- Carries a loader's driven arm on its gearmotor's shaft. Distances run outward from the gearbox's face.
- Shaft: 12 mm, ending at 32 mm. A 4 mm key runs from 13 to 29 mm, its top 7.5 mm from the axis.
- A 15 mm spacer ring on the shaft ends at 10 mm; the hub stops there.
- Arm: 6 mm thick, inner face at 32.5 mm, with a 22 mm bore and four 4.5 mm holes on a 47 mm circle, one on the arm's line.
- Fixed stop: an 8 mm pin parallel to the shaft, 30 mm from it, 45 degrees below straight back, ending at 22 mm. The arm must rest on it when 60 degrees below level.
- Torque: 10 N m, 15 at peak, both ways, without play. The arm also brings 5.4 N m of twist.
- 10 a year.

The torque reverses at every scoop, so a key alone would soon rattle. Here the key carries the torque and a clamp takes out the play.

At 15 N m the key pushes with 15 / 0.006 = 2,500 N. On about 1.5 x 12 mm of keyway that is 140 MPa, which 6061-T6 aluminium bears.

The hub is turned, and its keyway broached. A 2.5 mm slit opposite the key and a 2 mm cross cut free the jaw from the flange, so one M5 screw can close it while the arm's seat stays flat.

The flange is 60 mm across and 7.5 mm thick, with four M4 threads. A 21.9 mm spigot centres the arm.

For the stop, an 8 mm pin is pressed radially into the 38 mm boss, in a hole 59.5 degrees below the arm's line. It meets the fixed pin about 29 mm from the axis, with 520 N at peak torque.

The model, in FreeCAD:

```python
"""Lift hub. Keyed clamp hub. z = 0 is the end that stops on the spacer ring, 10 mm from the gearbox's face, and z runs outward.
x points along the arm; the jaw is cut free of the flange on the other side."""

import FreeCAD as App
import Part
from FreeCAD import Vector
from math import asin, cos, degrees, radians, sin

Y = Vector(0, 1, 0)
Z = Vector(0, 0, 1)
CLEAR = {2.5: 2.9, 3: 3.4, 4: 4.5, 5: 5.5, 6: 6.6}  # clearance holes, ISO 273 medium
LEAD_IN = 0.5
ARM_DROP = 45
LIFT_RANGE = (-15, 70)
LIFT_SHAFT = 12
KEY = 4
KEYWAY_TO = 7.8
HUB_D = 38
HUB_L = 15
HUB_FLANGE_D = 60
HUB_FLANGE_T = 7.5
HUB_PCD = 47
HUB_SPIGOT_D, HUB_SPIGOT_L, HUB_SLIT, HUB_CUT, CLAMP_AT, CLAMP_SEAT, CLAMP_SPOT = 21.9, 7, 2.5, 2, 12.5, 8, 10
LIFT_STOP_D = 8
LIFT_STOP_R = 30
LIFT_STOP_AT = -135
LIFT_STOP_SINK = 8
HUB_STOP_AT = LIFT_STOP_AT + degrees(asin(LIFT_STOP_D / LIFT_STOP_R)) + ARM_DROP - LIFT_RANGE[0]
LIFT_STOP_SEAT = LIFT_STOP_D - 0.02  # a press fit


def turned(*points):
    """(diameter, z) points, revolved about Z."""
    corners = [Vector(d / 2, 0, z) for d, z in points]
    face = Part.Face(Part.makePolygon(corners + corners[:1]))
    return face.revolve(Vector(0, 0, 0), Z, 360)


def polar(pcd, count, start=0):
    angles = [radians(start + 360 * k / count) for k in range(count)]
    return [Vector(pcd / 2 * cos(a), pcd / 2 * sin(a), 0) for a in angles]


def blind_hole(d, depth):
    """Enters at z = 0, goes down and ends in the drill's point."""
    # the tool starts 1 mm higher, clear of the round surface
    return turned((0, 1), (d, 1), (d, -depth), (0, -depth - 0.3 * d))


def heading(angle):
    return Vector(cos(radians(angle)), sin(radians(angle)), 0)


HUB_FACE = HUB_L + HUB_FLANGE_T
HUB_END = HUB_FACE + HUB_SPIGOT_L
CLAMP_Z = (HUB_L - HUB_CUT) / 2
HUB_STOP = App.Placement(heading(HUB_STOP_AT) * (HUB_D / 2) + Z * CLAMP_Z, App.Rotation(Z, heading(HUB_STOP_AT)))
LIFT_HUB_BOSS = [(HUB_D - 1, 0), (HUB_D, LEAD_IN), (HUB_D, HUB_L), (HUB_FLANGE_D - 1, HUB_L), (HUB_FLANGE_D, HUB_L + LEAD_IN)]
LIFT_HUB_SPIGOT = [(HUB_SPIGOT_D - 1, HUB_END), (HUB_SPIGOT_D, HUB_END - LEAD_IN), (HUB_SPIGOT_D, HUB_FACE), (HUB_FLANGE_D - 1, HUB_FACE), (HUB_FLANGE_D, HUB_FACE - LEAD_IN)]

hub = turned((LIFT_SHAFT, LEAD_IN), (LIFT_SHAFT + 1, 0), *LIFT_HUB_BOSS, *reversed(LIFT_HUB_SPIGOT), (LIFT_SHAFT, HUB_END))
hub = hub.cut(Part.makeBox(KEYWAY_TO, KEY, HUB_END, Vector(0, -KEY / 2, 0)))
hub = hub.cut(Part.makeBox(HUB_D, HUB_SLIT, HUB_L - HUB_CUT, Vector(-HUB_D, -HUB_SLIT / 2, 0)))
hub = hub.cut(Part.makeBox(HUB_D, 2 * HUB_D, HUB_CUT, Vector(-HUB_D, -HUB_D, HUB_L - HUB_CUT)))

clamp = Vector(-CLAMP_AT, 0, CLAMP_Z)
hub = hub.cut(Part.makeCylinder(2.5, HUB_D, clamp, -Y))
hub = hub.cut(Part.makeCylinder(CLEAR[5] / 2, HUB_D, clamp, Y))
hub = hub.cut(Part.makeCylinder(CLAMP_SPOT / 2, HUB_D, clamp + Y * CLAMP_SEAT, Y))

for point in polar(HUB_PCD, 4):
    hub = hub.cut(Part.makeCylinder(2, HUB_END, point))

hub = hub.cut(blind_hole(LIFT_STOP_SEAT, LIFT_STOP_SINK + LEAD_IN).transformed(HUB_STOP.toMatrix()))

result = hub.removeSplitter()
Part.show(result)
```
